A 19-inch controller stands on a shelf in a hospital cart. Two of these strips, one each side, keep it from sliding out when the cart hits a door sill.

Take the controller's centre line and mid-height as datum. The case is 445 wide and 190 high, and weighs 23 kg. Its ears are 3 mm thick, with screw holes for M6 at 232.5 to the side and 50.8 above and below the middle. Behind the ears, on each side, is a steel frame post that runs from 242 to 280 out. Its rear face is 11 mm ahead of the ears' outer face.

The shelf carries the weight. Allow for a jolt of 3 g rearward, about 170 N a screw. The controller comes out for service, so the threads must last. 240 pieces a year.

The screw holes fall 9.5 mm inside the post, so the strip has to bridge from the post's face to the ears. A flat piece of S235 plate does it: laser cut, tapped and welded on.

The distances leave 8 mm between the post and the ear, and 7.94 mm plate fills it. That also gives an M6 × 10 screw 7 mm of thread behind the 3 mm ear, more than its own diameter, so repeated service will not wear it out. The threads go right through and their far ends lie clear beside the post.

The strip is 41 mm wide. Its inner edge stands 224 mm out, 1.5 mm clear of the case, and 23 mm of it overlaps the post for the weld. I make it 190 mm long, the height of the controller. Bending is slight: 340 N on a 9.5 mm overhang. Both sides use the same piece, turned end for end.

CAD program (FreeCAD, mm):

```python
"""Rack strip, lying on the face that is welded to the post. The origin is the middle of that face, at the controller's
mid-height and 244.5 out from its centre line; x points outward, and z rearward to the ear."""

import FreeCAD as App
import Part
from FreeCAD import Vector

UP = Vector(0, 0, 1)


def oblong(length, width, radius, thickness):
    plate = Part.makeBox(length, width, thickness, Vector(-length / 2, -width / 2, 0))
    corners = [e for e in plate.Edges if e.BoundBox.ZLength > thickness / 2]
    return plate.makeFillet(radius, corners)


CONTROLLER = (500, 445, 190)
RACK_T = 7.94


def rack_strip_bores():
    return [Part.makeCylinder(6 / 2, RACK_T + 2, Vector(-12, up, -1), UP) for up in (-50.8, 50.8)]


drilled = True

strip = oblong(41, CONTROLLER[2], 3, RACK_T)
if drilled:
    strip = strip.cut(rack_strip_bores())

result = strip
Part.show(result)
```
